The body-side half of a toy robot's left thigh carries the leg's hip joint. Datum: the hip axle and the thigh's split plane. The axle is a 4 mm steel rod running through; the thigh's outer half bears on it 7.4 mm outward. The pelvis's side wall is 1.7 mm thick, its outer face 8 mm inward, with a 7.7 mm hole, and a rib inside the pelvis starts 15.6 mm inward. The pelvis ends 14.5 mm down. The leg slides on from the side while only the pelvis's front half is there, and must stay on once the back is closed. The knee lies 52 mm down and 2 mm back, where the thigh stands in the shin's fork: an 8 mm peg enters from the face of a 20 mm disc, 10.9 mm inward. A leg link's 4.8 mm spigot, 11 mm ahead and 7 mm down, turns on a 3 mm rod from the pelvis and must be stopped at 12° of swing each way. A 2 mm rocker rod crosses 9 mm down, and motor wires 6.4 mm up. Link and wires leave by the thigh's lower end, where the link is 17 mm wide. The outer half is screwed on at 17 mm down, 5 mm back and at 31 mm down, 1 mm back. A foot 142 mm below takes a 20 N sideways push. Yearly need: 200,000.

A sideways push on the foot tries to tip the leg on its axle, so the two bearings should be far apart. A hollow stub therefore reaches 15 mm inward, nearly to the pelvis's rib. With the outer bearing that makes about 22 mm, and 20 x 142 / 22 = 129 N on each.

The stub's 10 mm collar stands 0.15 mm off the pelvis's wall. Behind the wall a 2 mm thick lug reaches 2.2 mm past the stub, on its back only. The leg can then slide on past the pelvis's front half, and the back half locks it. The gap behind the lug needs a slide in the mould; the rest draws straight.

An arc slot 5.1 mm wide guides the link's spigot, and its ends are the hip's stops. Windows of 5 x 3.2 and 6 x 2 mm pass the rocker rod and the wires. At the knee a tongue with an 8.2 mm bore takes the peg. The shell is injection-moulded ABS, 1.7 mm thick, with two posts for the screws.

The model, in CadQuery:

```python
"""Left thigh inner.

x = 0 is the thigh's split plane and -x is inward; +y is back and +z is up. The hip axle lies at y = 0, z = 142.
Places such as HIP and KNEE are (y, z), and h is the distance inward from the split plane.
"""

import math
import cadquery as cq

INWARD = cq.Vector(-1, 0, 0)


def polar(centre, radius, angle):
    return centre[0] + radius * math.cos(math.radians(angle)), centre[1] + radius * math.sin(math.radians(angle))


def chamfered(rows):
    """Sections from (level, front, back, height, front chamfer, back chamfer)."""
    return [(level, (a, h - ca), (a + ca, h), (b - cb, h), (b, h - cb)) for level, a, b, h, ca, cb in rows]


WALL = 1.7
DRAFT, PIN_DRAFT = 1.2, 0.8
RUN = 0.3
PIVOT = 0.1
LEAD_IN = 0.3
OVERRUN = 1.5  # a shell's form runs on past its seam and is trimmed there
SCREW_PILOT, SCREW_POST = 1.85, 4.8
SPIGOT = 1  # a post enters the boss of the other half by this much
LEG_X = 25.6
HIP = (0, 142)
KNEE = (2, 90)
LINK_OFFSET = (-11, -7)
ROCKER_Z = 133
HIP_SWING = 12
FORK_H = 10.9
KNEE_R = 10
KNEE_PEG = 8
KNEE_PLAY = 0.2  # at the mouth of the drafted peg's bore, and across the fork
THIGH_TOP, THIGH_END = 151.5, 94.5
THIGH_INNER = chamfered([(THIGH_END, -24, 10, 15.4, 3, 3), (112, -21.4, 11.8, 15.2, 3, 3), (115.5, -20.9, 12.2, 13, 3, 3),
                         (124.5, -19.5, 13.3, 12.8, 3, 3), (129, -18.8, 13.8, 7, 2.2, 2.2), (144.5, -16.4, 14, 7, 2.2, 2.2),
                         (150, -11, 10, 7, 2.2, 2.2), (THIGH_TOP, -4, 4, 6.4, 1.8, 1.8)])
HIP_H, TONGUE_R = 7, 7.5
HIP_AXLE_D = 4
HIP_FLOAT = 0.15
STUB_D, STUB_H, STUB_COLLAR, STUB_LUG = 7.2, 15, 10, (5.8, 2)  # the lug behind the pelvis's wall keeps the leg on: reach, thick
HIP_WIRES = ((0, 148.4), 6, 2)  # the window for the motor's lead: middle, wide, high
THIGH_SCREWS = [(5, 125), (1, 111)]
LINK_GAP = (-17.8, -5.4, 9)  # y, y, h
LINK_SPIGOT_D = 4.8
ROCKER_WINDOW = (5, 3.2)
PELVIS_X = 17.6
STUB_NECK = (LEG_X - PELVIS_X - HIP_FLOAT, LEG_X - PELVIS_X + WALL + HIP_FLOAT)


def spot(y, z, h):
    return cq.Vector(-h, y, z)


def slope(angle):
    return math.tan(math.radians(angle))


def grown(outline, by):
    """The outline with each side moved out."""
    points = [cq.Vector(u, v, 0) for u, v in outline]
    pairs = list(zip(points, points[1:] + points[:1]))
    way = math.copysign(1, sum(a.cross(b).z for a, b in pairs))
    out = [(b - a).normalized().cross(cq.Vector(0, 0, way)) for a, b in pairs]
    return [(p + (m + n) * (by / (1 + m.dot(n)))).toTuple()[:2] for p, m, n in zip(points, out[-1:] + out, out)]


def ring(points, corners):
    """A closed outline through the points, each corner rounded over the given length."""
    count = len(points)

    def toward(k, other):
        way = points[other % count] - points[k]
        return points[k] + way * min(corners[k] / way.Length, 0.4)

    edges = []
    for k in range(count):
        if corners[k]:
            edges.append(cq.Edge.makeBezier([toward(k, k - 1), points[k], toward(k, k + 1)]))
        edges.append(cq.Edge.makeLine(toward(k, k + 1), toward((k + 1) % count, k)))
    return cq.Wire.assembleEdges(edges)


def window(at, width, height, h0, h1, corner):
    """A rectangle with rounded corners, extruded straight inward."""
    (y, z), a, b = at, width / 2, height / 2
    points = [spot(y + u, z + v, h0) for u, v in ((-a, -b), (a, -b), (a, b), (-a, b))]
    return cq.Workplane(obj=cq.Solid.extrudeLinear(ring(points, [corner] * 4), [], INWARD * (h1 - h0)))


def prism(at, width, height, h0, h1):
    """A drafted rectangle with its own size at h0; it narrows inward."""
    less = 2 * (h1 - h0) * slope(DRAFT)
    return (
        cq.Workplane("YZ", origin=(-h0, *at))
        .rect(width, height)
        .workplane(offset=h0 - h1)
        .rect(width - less, height - less)
        .loft(ruled=True)
    )


def turned(at, profile):
    """A solid of revolution about the pull, from (radius, h)."""
    c, s = math.cos(1), math.sin(1)
    plane = cq.Plane(origin=(0, *at), xDir=(0, c, s), normal=(0, -s, c))
    return cq.Workplane(plane).polyline(profile).close().revolve(360, (0, 0), (0, 1))


def peg(at, d, h0, h1, draft=0):
    """A round of diameter d at h0 that widens toward h1."""
    return turned(at, [(0, h0), (d / 2, h0), (d / 2 + abs(h1 - h0) * slope(draft), h1), (0, h1)])


def bore(at, d, h0, h1, draft=0):
    """A hole with a lead-in at its mouth h0; it narrows toward h1."""
    way = math.copysign(LEAD_IN, h1 - h0)
    return turned(at, [(0, h0 - way), (d / 2 + LEAD_IN, h0 - way), (d / 2 + LEAD_IN, h0), (d / 2, h0 + way),
                       (d / 2 - abs(h1 - h0) * slope(draft), h1), (0, h1)])


def dowel(at, d, h0, h1, draft=0):
    """A peg with a lead-in at its tip h1; it widens toward h0."""
    way = math.copysign(LEAD_IN, h1 - h0)
    return turned(at, [(0, h0), (d / 2 + abs(h1 - h0) * slope(draft), h0), (d / 2, h1 - way), (d / 2 - LEAD_IN, h1), (0, h1)])


def facing(points):
    return sum((a.cross(b) for a, b in zip(points, points[1:] + points[:1])), cq.Vector(0, 0, 0)).normalized()


def offset_net(net, inset):
    """A net of sections with every facet moved in by inset; the open side moves out."""
    last = len(net) - 1
    way = math.copysign(1, facing(net[0]).dot(net[-1][0] - net[0][0]))
    out = []
    for k, row in enumerate(net):
        end = facing(row) * (way if k else -way) if k in (0, last) else None
        out.append([])
        for i, p in enumerate(row):
            normals = [((row[(i + di) % len(row)] - p) * di).cross((net[k + dk][i] - p) * dk).normalized() * way
                       for di in (1, -1) for dk in (1, -1) if 0 <= k + dk <= last]
            rows = [cq.Vector(0.004, 0, 0), cq.Vector(0, 0.004, 0), cq.Vector(0, 0, 0.004)]
            wanted = cq.Vector(0, 0, 0)
            for n in normals + ([end] if end is not None else []):
                weight = 60 if abs(n.dot(INWARD)) < 0.06 or n.dot(INWARD) < -0.95 else 1
                rows = [r + n * (weight * part) for r, part in zip(rows, n.toTuple())]
                wanted = wanted + n * (weight * inset * (0.3 if n.dot(INWARD) < -0.95 else -1))
            a, b, c = rows
            move = (b.cross(c) * wanted.x + c.cross(a) * wanted.y + a.cross(b) * wanted.z) * (1 / a.dot(b.cross(c)))
            if end is not None:
                move = move + end * (inset * (0.3 if end.dot(INWARD) < -0.95 else -1) - move.dot(end))
            out[-1].append(p + move)
    return out


def half_net(rows):
    """The sections of a half shell, drafted all round its seam."""
    seam = [(row[1][0], row[0]) for row in rows] + [(row[-1][0], row[0]) for row in reversed(rows)]
    inward = [(u - a, v - b) for (u, v), (a, b) in zip(grown(seam, -slope(DRAFT)), seam)]
    net = []
    for k, (level, first, *middle, final) in enumerate(rows):
        (u0, v0), (u1, v1) = inward[k], inward[-1 - k]
        shear = v0 if k in (0, len(rows) - 1) else 0
        points = [(first[0] + u0 * h, level + v0 * h, h) for h in (-OVERRUN, first[1])]
        points += [(u, level + shear * h, h) for u, h in middle]
        points += [(final[0] + u1 * h, level + v1 * h, h) for h in (final[1], -OVERRUN)]
        net.append([spot(*point) for point in points])
    return net


def hull(rows, inset=0):
    """The form of a half shell, lofted along its seam."""
    net = half_net(rows)
    if inset:
        net = offset_net(net, inset)
    corner = max(1 - 0.4 * inset, 0.4)
    corners = (0, corner, corner, corner, corner, 0)
    return cq.Workplane(obj=cq.Solid.makeLoft([ring(row, corners) for row in net], True))


def height(form, at):
    """How high the form's surface stands over a point of the seam."""
    line = cq.Edge.makeLine(spot(*at, -5), spot(*at, 40))
    return max(-vertex.X for vertex in line.intersect(form.val()).Vertices())


def pilot(at, form, top=-SPIGOT):
    """The hole that a screw cuts its thread in, cored on toward the wall."""
    floor = min(height(form, polar(at, SCREW_PILOT / 2, a)) for a in range(0, 360, 90)) - WALL
    return bore(at, SCREW_PILOT, top, min(floor, top + 9 * SCREW_PILOT), PIN_DRAFT)


def thigh_form(inset=0):
    """The thigh with its tongue, relieved for the shin's knee disc."""
    tongue_h = FORK_H - KNEE_PLAY - inset
    seam_h = -OVERRUN - 0.2 - inset / 2
    form = (
        hull(THIGH_INNER, inset)
        .cut(peg(KNEE, 2 * (KNEE_R + 0.4 + inset), tongue_h, 25, DRAFT))
        .union(peg(KNEE, 2 * (TONGUE_R - inset), tongue_h, seam_h, DRAFT))
    )
    if inset:
        form = form.union(prism((KNEE[0], THIGH_END + 1), 7, 6, seam_h, tongue_h - 0.5))
    return form


def swing_slot():
    """The arc in which the link's spigot runs, and which holds it ready for its rod; the ends stop the hip."""
    radius, middle = math.hypot(*LINK_OFFSET), math.degrees(math.atan2(LINK_OFFSET[1], LINK_OFFSET[0]))
    half = HIP_SWING - math.degrees(RUN / 2 / radius)
    r = (LINK_SPIGOT_D + RUN) / 2
    a0, a1 = middle - half, middle + half
    return (
        cq.Workplane("YZ", origin=(-HIP_H - 1, 0, 0))
        .moveTo(*polar(HIP, radius + r, a0))
        .threePointArc(polar(HIP, radius + r, middle), polar(HIP, radius + r, a1))
        .threePointArc(polar(polar(HIP, radius, a1), r, a1 + 90), polar(HIP, radius - r, a1))
        .threePointArc(polar(HIP, radius - r, middle), polar(HIP, radius - r, a0))
        .threePointArc(polar(polar(HIP, radius, a0), r, a0 - 90), polar(HIP, radius + r, a0))
        .close()
        .extrude(WALL + 1.5)
    )


def stub_lug():
    """On the stub's back only, so that the leg slides on its rods past the pelvis front; the pelvis back then locks it."""
    reach, thick = STUB_LUG
    back = cq.Workplane(origin=(-STUB_H / 2, HIP[0] + reach, HIP[1])).box(STUB_H, 2 * reach - 1, STUB_D - 0.8)
    return peg(HIP, 2 * reach, STUB_NECK[1], STUB_NECK[1] + thick).intersect(back)


def make_left_thigh_inner():
    form = thigh_form()
    shell = (
        form
        .union(peg(HIP, STUB_COLLAR, HIP_H - 1, STUB_NECK[0]))
        .union(dowel(HIP, STUB_D, HIP_H, STUB_H, PIN_DRAFT))
        .union(stub_lug())
    )

    # The hollow, all that lies beyond the seam, and the way out for the link and for the motor's wires
    y0, y1, gap_h = LINK_GAP
    hollow = (
        thigh_form(WALL)
        .union(cq.Workplane().box(40, 600, 600, centered=(False, True, True)))
        .union(prism(((y0 + y1) / 2, THIGH_END + WALL / 2), y1 - y0, WALL + 2, gap_h, -2))
        .union(prism((KNEE[0], KNEE[1] - TONGUE_R + 1), 7, 5, -2, 2.5))
    )
    # Posts that a screw cuts its thread in, from their top to the wall
    for at in THIGH_SCREWS:
        hollow = hollow.cut(peg(at, SCREW_POST, -SPIGOT, 35, PIN_DRAFT))
    shell = shell.cut(hollow)

    for at in THIGH_SCREWS:
        shell = shell.cut(pilot(at, form))
    return (
        shell
        .cut(bore(KNEE, KNEE_PEG + KNEE_PLAY, FORK_H - KNEE_PLAY, 5))
        .cut(peg(HIP, HIP_AXLE_D + PIVOT, STUB_H - 2, HIP_H - WALL - 1, PIN_DRAFT))
        .cut(bore(HIP, HIP_AXLE_D + PIVOT, STUB_H, STUB_H - 2))
        .cut(swing_slot())
        .cut(window((HIP[0], ROCKER_Z), *ROCKER_WINDOW, HIP_H - WALL - 0.5, HIP_H + 1, 0.8))
        .cut(window(*HIP_WIRES, HIP_H - WALL - 0.5, HIP_H + 1, 0.8))
    )


result = make_left_thigh_inner()
```
